- Job: the floor of a bench rack. It centres conical tubes, keeps their tips off the bench and carries them.
- Datum: bench surface, rack centre, x lengthwise.
- 50 ml tubes: 5 × 4 grid, 37 mm pitch; cone 6 to 28 mm over 15 mm.
- 15 ml tubes: 6 × 5 grid, 37 mm pitch; cone 5.5 to 15.6 mm over 22 mm.
- Four posts at x ±74, y ±78.5 mm: 9 mm shoulders at z = 17 mm. Pegs point down, 13 mm long, 6.35 mm across, tapering 0.6° a side, root radius 0.7 mm. Gripping crests measure 6.56 mm at 2 mm and 6.41 mm at 9 mm from the shoulder.
- Outline flush with the plate above: 208 × 172 mm, corners 1 mm.
- Load: 19 N spread; assembled rack sags 2 mm at most, standing or held by its short edges.
- Rinsed, bleached, steamed at 121 °C empty and pulled apart, so that the pegs keep their grip; must drain.
- 50,000 a year, at low cost.

Steam, bleach and the volume lead to injection-moulded polypropylene, 3 mm thick.

Each cone rests on the rim of an open seat, 13 or 7.5 mm across and 8 mm above the bench. The tips hang 3.2 and 3.6 mm clear, and the seats drain. A 1 mm drafted land under each countersink avoids a feather edge.

A plain 3 mm plate held by its short edges would sag about 4 mm. Ribs 1.5 mm thick, half the wall to limit sink marks, run between the seats: ten across, 5 mm high, and eight along, 4 mm high. I estimate 2.4 mm for the plate alone and 1.7 mm with the posts and upper plate helping; this needs a test.

Feet 7 mm high keep the ribs 2 mm, and the peg ends 4 mm, off the bench.

Sockets rise 7 mm, which makes the bores 10 mm long, enough for both sets of crests. The bores start at 6.5 mm and taper with the pegs; a 0.7 mm chamfer clears the root radius.

CAD program (CadQuery, mm):

```python
"""Base plate, feet down; the origin is in the middle of the plate's underside, 7 mm above the bench."""

from math import radians, tan
import cadquery as cq

LENGTH = 208
WIDTH = 172
PLATE = 3
CORNER = 1
EDGE = 0.5  # radius of the upper edge
DRAFT = 1  # degrees
PITCH = 37  # takes 20 large capped tubes, 30 small ones, or both sizes a free place apart; open tubes fill all fifty places
COLUMNS, ROWS = 5, 4  # large places; the small ones stand at their corners
LARGE_PLACES = (PITCH, PITCH, COLUMNS, ROWS)
SMALL_PLACES = (PITCH, PITCH, COLUMNS + 1, ROWS + 1)
LARGE_SEAT, LARGE_SINK = 13, 17.5  # takes the cone of a 50 ml tube
SMALL_SEAT, SMALL_SINK = 7.5, 13  # takes the cone of a 15 ml tube
LAND = 1  # drafted bore under each countersink
SINK_BLEND = 2
FOOT_LENGTH = 28
FOOT_HEIGHT = 7
STIFFENER = 1.5  # a grid of ribs holds a full rack's sag under 2, on the bench or carried
STIFFENER_ACROSS, STIFFENER_ALONG = 5, 4  # heights
STIFFENER_SPAN = 21  # they run in pairs, either side of the large seats
STIFFENER_ROOT = 0.5  # radius of all inside corners under the plate
POST_SPAN_X = (COLUMNS - 1) * PITCH
POST_SPAN_Y = 157
POST_PLACES = (POST_SPAN_X, POST_SPAN_Y, 2, 2)
SOCKET = 9.5
SOCKET_BORE = 6.5  # at the end where the peg enters
BORE_LENGTH = 10
BORE_DRAFT = 0.6  # degrees; the peg tapers with it
LEAD_IN = 0.7  # chamfer of its mouth
BASE_SOCKET_HEIGHT = BORE_LENGTH - PLATE
SOCKET_ROOT = 1  # radius


def bore(depth):
    """The radius of a socket's bore, so far from its mouth."""
    return SOCKET_BORE / 2 - depth * tan(radians(BORE_DRAFT))


def socket_bore():
    """A socket's drafted bore with its lead-in, from the mouth up along z."""
    return (
        cq.Workplane("XZ")
        .polyline([(0, 0), (bore(0) + LEAD_IN, 0), (bore(LEAD_IN), LEAD_IN), (bore(BORE_LENGTH), BORE_LENGTH), (0, BORE_LENGTH)])
        .close()
        .revolve(360, (0, 0, 0), (0, 1, 0))
    )


def is_inside_corner(edge):
    """Whether an edge of the upturned plate is an inside corner."""
    x, y, z = edge.Center().toTuple()
    if z < 3:  # roots, and the upright corners between ribs and feet
        return z > -0.01 and abs(x) < LENGTH / 2 - CORNER and abs(y) < underside_width / 2 - CORNER
    # Ends of the ribs' tops, against a higher rib or a foot
    on_rib = abs(z - STIFFENER_ALONG) < 0.01
    on_foot = abs(z - STIFFENER_ACROSS) < 0.01 and abs(y) > POST_SPAN_Y / 2
    return edge.Length() < STIFFENER and (on_rib or on_foot)


upturned = (
    cq.Workplane("XY", origin=(0, 0, -PLATE))
    .placeSketch(cq.Sketch().rect(LENGTH, WIDTH).vertices().fillet(CORNER))
    .extrude(PLATE, taper=DRAFT)
)
# Tab feet, flush with the long edges, one beside each post
underside_width = WIDTH - 2 * PLATE * tan(radians(DRAFT))
feet = (
    cq.Workplane("XY")
    .rarray(POST_SPAN_X, underside_width - PLATE, 2, 2)
    .rect(FOOT_LENGTH, PLATE)
    .extrude(FOOT_HEIGHT, taper=DRAFT)
)
# Stiffeners run both ways between the seats and end on each other; the outer ones across run on into the feet
pair = (-STIFFENER_SPAN / 2, STIFFENER_SPAN / 2)
across = (
    cq.Workplane("XY")
    .pushPoints([(x + side, 0) for x in (-PITCH, 0, PITCH) for side in pair])
    .rect(STIFFENER, (ROWS - 1) * PITCH + STIFFENER_SPAN + STIFFENER)
    .extrude(STIFFENER_ACROSS, taper=DRAFT)
)
outer_across = (
    cq.Workplane("XY")
    .pushPoints([(x + side, 0) for x in (-POST_SPAN_X / 2, POST_SPAN_X / 2) for side in pair])
    .rect(STIFFENER, underside_width - PLATE)
    .extrude(STIFFENER_ACROSS, taper=DRAFT)
)
along = (
    cq.Workplane("XY")
    .pushPoints([(0, (row - (ROWS - 1) / 2) * PITCH + side) for row in range(ROWS) for side in pair])
    .rect(POST_SPAN_X + STIFFENER_SPAN, STIFFENER)
    .extrude(STIFFENER_ALONG, taper=DRAFT)
)
upturned = upturned.union(feet).union(across).union(outer_across).union(along)
upturned = upturned.edges().filter(is_inside_corner).fillet(STIFFENER_ROOT)

plate = upturned.rotate((0, 0, 0), (1, 0, 0), 180).faces(">Z").edges().fillet(EDGE)
# Sockets stand on the plate
sockets = (
    cq.Workplane("XY", origin=(0, 0, PLATE))
    .rarray(*POST_PLACES)
    .circle(SOCKET / 2)
    .extrude(BASE_SOCKET_HEIGHT, taper=DRAFT)
)
plate = (
    plate.union(sockets)
    .edges(
        cq.selectors.BoxSelector(
            (-POST_SPAN_X / 2 - 1, -POST_SPAN_Y / 2 - 1, PLATE - 0.01),
            (POST_SPAN_X / 2 + 1, POST_SPAN_Y / 2 + 1, PLATE + 0.01),
        )
    )
    .fillet(SOCKET_ROOT)
)
pin = socket_bore().rotate((0, 0, 0), (1, 0, 0), 180).translate((0, 0, BORE_LENGTH)).val()
plate = plate.cut(cq.Workplane("XY").rarray(*POST_PLACES).eachpoint(lambda loc: pin.moved(loc)))
# Open, countersunk seats centre the tips and drain
for places, seat, sink in (LARGE_PLACES, LARGE_SEAT, LARGE_SINK), (SMALL_PLACES, SMALL_SEAT, SMALL_SINK):
    cone = (
        cq.Workplane("XZ")
        .polyline([(0, 0), (seat / 2 + LAND * tan(radians(DRAFT)), 0), (seat / 2, LAND), (sink / 2, PLATE), (0, PLATE)])
        .close()
        .revolve(360, (0, 0, 0), (0, 1, 0))
        .val()
    )
    plate = (
        plate.cut(cq.Workplane("XY").rarray(*places).eachpoint(lambda loc: cone.moved(loc)))
        .edges("%CIRCLE")
        .filter(lambda edge: abs(edge.Center().z - PLATE) < 0.01 and abs(edge.radius() - sink / 2) < 0.01)
        .fillet(SINK_BLEND)
    )

result = plate
```
